- Keeps wiping water out of the top of a robot's mast.
- The mast is a folded housing, 84 mm wide inside. Its roof leaves a 1.7 mm slit along each side wall and an open relief at each rear corner.
- From the rear wall to the plane of the front parts is 39.5 mm.
- A heat sink, 80 mm wide, ends 2.5 mm below the roof and is slid in after the seal.
- The sink runs warm, and the wipes hold alcohol.
- The housing's bends scatter by some tenths of a millimetre.
- 20 a year.

Slits whose width varies with the bends call for something soft that spans them all, not a bead in each. One flat piece of self-adhesive silicone foam under the roof does it, and silicone bears both warmth and alcohol. It is cut by laser, which needs no die for 20 pieces.

The seal is 85 mm wide in an 84 mm housing, so each edge presses on its side wall by 0.5 mm and follows the scatter. Its 39.5 mm depth reaches from the rear wall to the front parts, and so covers the corner reliefs as well. At 2.5 mm thick it fills the space above the heat sink, which then backs it up if the adhesive tires.

The part in build123d (millimetres):

```python
"""Roof seal. Self-adhesive silicone foam under the housing's roof; it presses on both side walls, and shuts the roof's slits and corners."""

from build123d import *

GASKET_T = 2.5
MAST_W = 87
MAST_D = 44
MAST_T = 1.5
COVER_T = 3
MAST_INNER, MAST_FRONT, MAST_BACK = MAST_W / 2 - MAST_T, COVER_T - MAST_D / 2, MAST_D / 2 - MAST_T
width = 2 * MAST_INNER + 1
length = MAST_BACK - MAST_FRONT
thickness = GASKET_T
corner = 0.5

with BuildPart() as sheet:
    with BuildSketch():
        RectangleRounded(width, length, corner)
    extrude(amount=thickness)

result = sheet.part
```
